Design the upright plate that carries the lower arm's reducer on a palletizing robot's turntable. From the shoulder axis, the turntable's top is 247 mm below. The reducer goes in from outside: its case has a 190 mm seat, a 222 mm flange and sixteen M8 screws on 204 mm, and reacts 1,960 Nm at peak, 3,920 in an emergency stop. A 36 mm stop stud passes through the plate 142 mm behind the axis and 28 above, and takes 27 kN. A spring bracket 68 mm long, with two M8 screws 40 apart, stands 134 mm from the axis, leaning 10 degrees forward, and pulls with 780 N. Motor leads with a 27 mm plug must pass low down at the front and be tied there. An 8 mm pin through the plate holds the arm upright at its zero, 2.7 mm ahead of the axis and 123.4 below. Yearly need: 200, for dry indoor use.

S235 plate, 20 mm thick, is laser-cut and welded to the turntable. The thickness comes from the threads: after a 1 mm spot face the M8 screws still have 19 mm of steel, and the bracket's two screws go into the plate's edge with 6 mm left on each side.

The reducer's seat and its 226 mm spot face are cut from the outside after welding, since welding would pull a finished bore out of true. The bore is 190.1, which lets the case slip in.

The outline is a 128 mm radius round the axis on straight flanks down to the turntable. At the rear it grows an ear of 38 mm radius round the stop stud, joined to the flank by a 60 mm hollow so that the blow has no sharp corner to start a crack. A flat pad on top carries the spring bracket. A 36 mm hole passes the leads with their plug, and two M6 threads above it take a tie mount.

The stop stud's hole is 36.4 mm, which leaves the stud 0.2 mm all round, and goes right through, so that the stud can be welded on both faces. Without the hole it would stand on the inner face, and a single weld there would take the blow of 27 kN. The zero pin goes in from outside by an 8 mm hole, also right through, which lies 6 mm beyond the rim of the spot face.

CAD program (build123d, mm):

```python
"""Far cheek, with the origin on the shoulder axis, X to the rear and Y up."""

from math import acos, asin, atan2, cos, degrees, dist, pi, radians, sin
from build123d import *

PITCH = {3: 0.5, 4: 0.7, 5: 0.8, 6: 1, 8: 1.25, 10: 1.5, 12: 1.75}
WIDE_SLIP = 0.1
LEAD = 0.5
SHOULDER_Z = 1185
LEANS = (-40, 80)
TABLE_Z = 923
TABLE_T = 15
TABLE_TOP = TABLE_Z + TABLE_T
CHEEK_H = SHOULDER_Z - TABLE_TOP
CHEEK_T = 20
CHEEK_R = 128
CHEEK_PAD = 134
SPOT_FACE = 1
CHEEK_WAY_AT, WAY_D, MOUNT_AT, MOUNT_PITCH = (-60, -200), 36, (-60, -163), 24
STOP_R = 145
STOP_PAST = 1
RING_D = 88
STUD_D = 36
STUD_BOSS = 38
ZERO_D, ZERO_AT = 8, (-2.7, -123.4)  # a pin through this hole holds the arm upright
RV_D = 222
RV_SEAT = 190
RV_PCD = 204
TUBE_W = 90
ARM_IN = TUBE_W / 2
ANCHOR_LEAN = 10
BRACKET_L = 68
BRACKET_PITCH = 40


def polar(at, reach, angle):
    return (at[0] + reach * cos(radians(angle)), at[1] + reach * sin(radians(angle)))


def circle_of(count, across, start=0):
    return [polar((0, 0), across / 2, start + 360 * k / count) for k in range(count)]


O = (0, 0)
ARM_STOP = 90 + LEANS[0] - STOP_PAST - degrees(asin((ARM_IN + RING_D / 2) / STOP_R))
ARM_STUD = polar(O, STOP_R, ARM_STOP)
RV_SCREWS = circle_of(16, RV_PCD, 11.25)
HANGING = (Align.CENTER, Align.CENTER, Align.MAX)


def belt(*discs):
    """The face inside a belt laid anticlockwise round discs (x, y, r); r = 0 is a corner, r < 0 a hollow."""
    ways = [atan2(b[1] - a[1], b[0] - a[0]) - acos((a[2] - b[2]) / dist(a[:2], b[:2])) for a, b in zip(discs, discs[1:] + discs[:1])]
    edges = []
    for k, (x, y, r) in enumerate(discs):
        come, go, after = ways[k - 1], ways[k], discs[(k + 1) % len(discs)]
        sweep = (go - come) % (2 * pi) if r > 0 else -((come - go) % (2 * pi))
        if r:
            edges.append(Edge.make_three_point_arc(*[polar((x, y), r, degrees(come + f * sweep)) for f in (0, 0.5, 1)]))
        edges.append(Edge.make_line(polar((x, y), r, degrees(go)), polar(after, after[2], degrees(go))))
    return Face(Wire(edges))


def drill(places, z, d, depth, lead=0, side=1, on=Plane.XY):
    """Holes from the face at height z: downward, or upward with side = -1."""
    with Locations(*[on.location * Location((x, y, z), (0 if side > 0 else 180, 0, 0)) for x, y in places]):
        Cylinder(d / 2, depth, align=HANGING, mode=Mode.SUBTRACT)
        if lead:
            Cone(d / 2, d / 2 + lead, lead, align=HANGING, mode=Mode.SUBTRACT)


def tap_blind(places, z, size, depth, side=1, on=Plane.XY):
    drill(places, z, size, depth, side=side, on=on)
    drill(places, z, size - PITCH[size], depth + 3 * PITCH[size], side=side, on=on)


def slab(face, t, z=0):
    extrude(face.moved(Pos(0, 0, z)), t, dir=(0, 0, 1))


CHEEK_TOP = Plane(Rot(0, 0, ANCHOR_LEAN) * Pos(0, CHEEK_PAD, 0) * Rot(-90, 0, 0))  # the pad for the spring bracket


def mount_holes(at=O):
    return [(at[0] + k * MOUNT_PITCH / 2, at[1]) for k in (-1, 1)]


def cheek(outside, *rear):
    """The reducer's seat and its spot face are cut after welding; outside is the face that looks away from the arm, and rear the discs of the rear edge."""
    face = CHEEK_T * (outside > 0)
    pad = [(*polar(polar(O, CHEEK_PAD - 5, 90 + ANCHOR_LEAN), k * BRACKET_L / 2, ANCHOR_LEAN), 5) for k in (1, -1)]
    with BuildPart() as p:
        slab(belt((-CHEEK_R, -CHEEK_H, 0), (CHEEK_R, -CHEEK_H, 0), *rear, *pad, (0, 0, CHEEK_R)), CHEEK_T)
        drill([O], face, RV_D + 4, SPOT_FACE, side=outside)
        drill([O], face - outside * SPOT_FACE, RV_SEAT + WIDE_SLIP, CHEEK_T, LEAD, outside)
        drill(RV_SCREWS, CHEEK_T, 8, CHEEK_T)
        drill([CHEEK_WAY_AT], CHEEK_T, WAY_D, CHEEK_T)
        drill(mount_holes(MOUNT_AT), CHEEK_T, 6, CHEEK_T)
        tap_blind([(k * BRACKET_PITCH / 2, -CHEEK_T / 2) for k in (-1, 1)], 0, 8, 17, on=CHEEK_TOP)
    return p.part


with BuildPart() as p:
    add(cheek(-1, (CHEEK_R + 60, -70, -60), (*ARM_STUD, STUD_BOSS)))
    drill([ARM_STUD], CHEEK_T, STUD_D + 0.4, CHEEK_T)  # the stud is welded on both faces
    drill([ZERO_AT], 0, ZERO_D, CHEEK_T, LEAD, -1)  # the pin goes in from outside

result = p.part
```
